One block must hold a plasma head's fixed shaft on its base and carry two brushes that take the arc's 0.65 A off the rotor. Positions are from the shaft's axis, seen from behind.

- Shaft: 30 mm in diameter, with flats 13 mm above and below the axis over 20 mm of length. A separate cap presses on the upper flat, with M5 screws 22.5 mm to each side.
- Base: its top lies 36 mm below the axis. It has M5 screws 22.5 mm and 4 mm dowels 12 mm to each side, all in line under the middle of the flats.
- Brush holders: M12 × 1, parallel to the axis at 25 mm radius, one straight below and one 25° below the right-hand side.
- Earth lead: M4 lug on the rear, 22 mm left and 12 mm down.

The rotor weighs 1.3 kg, centred 90 mm ahead of the flats' middle, and sees 19.8 m/s². It runs 0.75 mm clear of fixed plates. The enclosure is 79 mm wide inside. Number needed: 300 yearly.

The block fixes the spindle's place, so its seats matter most. It is milled from 6061-T6, 66 mm wide and 20 mm thick, the length of the shaft's flats. It stays bare, because an anodised skin would block the current between brush holders and earth lug.

The shaft lies in a channel 30 mm wide with a flat floor, which stops it turning. The block ends 12.5 mm above the axis, 0.5 mm below the shaft's upper flat. The cap thus bears on the shaft alone, and its screws really clamp.

The rotor tips the block with 1.3 × 19.8 × 0.09 = 2.3 N m. Over the 10 mm from screws to edge that is about 115 N for each M5, which is small.

One dowel enters a hole and the other a slot, so the rotor keeps its 0.75 mm gap without matched pitches. Both M12 threads run right through, and beside the channel 1.7 mm of wall remains.

CAD program (OpenSCAD, mm):

```openscad
// Shaft block. The origin is on the shaft's axis, in the block's front face.
// As fitted, y is up and z points to the rear; UP, DOWN, FRONT and BACK below are named for z upright.

$fn = 96;
eps = 0.01;

UP = [0, 0, 0];
DOWN = [180, 0, 0];
FRONT = [90, 0, 0];
BACK = [-90, 0, 0];
SIDES = [-1, 1];
PITCH = [[4, 0.7], [5, 0.8]];
POINT = 0.3;  // the height of a drill's point, as a part of its diameter
DOWEL_SLIP = 4.02;
DOWEL_DEPTH = 8;
DOWEL_SLOT = 2;  // of each pair of dowels one enters a slot, so much longer than wide, and the pitches needn't agree
AXIS_H = 48;
BASE_T = 12;
BLOCK_TAP = 11;
EARTH_TAP = 9;
BASE_Y = BASE_T - AXIS_H;
SHAFT_D = 30;
SHAFT_FLATS = 26;
BLOCK_T = 20;
BLOCK_W = 66;
CAP_SCREW_X = 22.5;
BLOCK_SCREW_X = 22.5;
BLOCK_DOWEL_X = 12;
BLOCK_EARTH_AT = [-22, -12];
BRUSH_R = 25;
BRUSH_ANGLES = [-90, -25];
BRUSHES = [for (angle = BRUSH_ANGLES) BRUSH_R * [cos(angle), sin(angle), 0]];
HOLDER_D = 12;

BLOCK_TOP = SHAFT_FLATS / 2 - 0.5;  // the cap bears on the shaft alone
BLOCK_CAP_HOLES = [for (s = SIDES) [s * CAP_SCREW_X, BLOCK_TOP, BLOCK_T / 2]];
BLOCK_FOOT_HOLES = [for (s = SIDES) [s * BLOCK_SCREW_X, BASE_Y, BLOCK_T / 2]];
BLOCK_DOWEL_HOLES = [for (s = SIDES) [s * BLOCK_DOWEL_X, BASE_Y, BLOCK_T / 2]];

// Places at the points, with the z axis turned to way.
module at(points, way = UP) {
    for (p = points)
        translate(p) rotate(way) children();
}

// A flat-bottomed hole.
module drill(d, depth) {
    translate([0, 0, -eps]) cylinder(d = d, h = depth + eps);
}

// A hole that ends in the drill's point.
module blind_hole(d, depth) {
    rotate_extrude()
        polygon([[0, -eps], [d / 2, -eps], [d / 2, depth], [0, depth + POINT * d]]);
}

// A blind tapped hole: the thread, and three pitches of core hole under it.
module tap(d, depth) {
    pitch = lookup(d, PITCH);
    blind_hole(d - pitch, depth + 3 * pitch);
    drill(d, depth);
}

module dowel_slot() {
    hull()
        for (s = SIDES)
            translate([s * DOWEL_SLOT / 2, 0, 0]) drill(DOWEL_SLIP, DOWEL_DEPTH);
}

module block() {
    difference() {
        linear_extrude(BLOCK_T)
            difference() {
                translate([-BLOCK_W / 2, BASE_Y]) square([BLOCK_W, BLOCK_TOP - BASE_Y]);
                square([SHAFT_D, SHAFT_FLATS], center = true);
            }
        at(BRUSHES) drill(HOLDER_D, BLOCK_T + eps);
        at(BLOCK_CAP_HOLES, FRONT) tap(5, BLOCK_TAP);
        at(BLOCK_FOOT_HOLES, BACK) tap(5, BLOCK_TAP);
        at([BLOCK_DOWEL_HOLES[0]], BACK) blind_hole(DOWEL_SLIP, DOWEL_DEPTH);
        at([BLOCK_DOWEL_HOLES[1]], BACK) dowel_slot();
        at([[BLOCK_EARTH_AT[0], BLOCK_EARTH_AT[1], BLOCK_T]], DOWN) tap(4, EARTH_TAP);
    }
}

block();
```
